A cover that closes a folding propeller's hub from above and supports the upper end of its blade pivots.

- Datum: rotor axis.
- Below it: a hub 26 mm wide with round ends about x = ±27. Its central block and the blade washers end in one plane.
- Four M3 screws pass down through the hub at (±8.5, ±7.5).
- At x = ±27 a steel sleeve, 6.94 mm across, stands 2.5 mm above that plane. An M5 button-head bolt, head 9.5 mm across, runs through it and must press on the cover, not on the sleeve.
- Each sleeve pushes outward with 0.95 kN at 5,600 rpm.
- Weather and spray; it spins, so it must be symmetrical.
- Yearly need: 1,800.

This is a flat link between two pivots, so a laser-cut blank does nearly all of it. Only the pivot holes need a better fit than a laser gives, and those are drilled in a jig.

I take 3 mm of 6061. The sleeve stands 2.5 mm high, so it ends 0.5 mm below the top face and the bolt's head bears on the plate. The pivot holes are 7 mm, which leaves 0.06 mm of play on the sleeve and a ring of metal under the 9.5 mm head. Beside each hole 19 × 3 mm of section remains, and 0.95 kN gives 17 MPa there. The ordinary alloy is ample.

The outline repeats the hub's, 80 mm long and 26 wide, so nothing stands out into the air. Four 3.4 mm holes pass the screws, and there is an 8 mm hole in the centre.

The model, in CadQuery:

```python
"""Holder cap."""

import cadquery as cq

SIDES = (-1, 1)
CORNERS = [(sx, sy) for sy in SIDES for sx in SIDES]
CLEAR = {3: 3.4, 4: 4.5, 5: 5.5}
PROP_SCREWS = [(sx * 8.5, sy * 7.5) for sx, sy in CORNERS]
PIVOT_X = 27
EYE_R = 13
HOLDER_CAP_T = 3
PIVOT_D = 7


def holder_plan():
    return (
        cq.Workplane("XY")
        .slot2D(2 * PIVOT_X + 2 * EYE_R, 2 * EYE_R)
        .pushPoints(PROP_SCREWS)
        .circle(CLEAR[3] / 2)
    )


def cap_plate(pivot_hole):
    return (
        holder_plan()
        .extrude(HOLDER_CAP_T)
        .cut(
            cq.Workplane("XY")
            .pushPoints([(-PIVOT_X, 0), (PIVOT_X, 0)])
            .circle(pivot_hole / 2)
            .extrude(HOLDER_CAP_T)
        )
        .cut(cq.Workplane("XY").circle(8 / 2).extrude(HOLDER_CAP_T))
    )


def make_holder_cap():
    return cap_plate(PIVOT_D)


result = make_holder_cap()
```
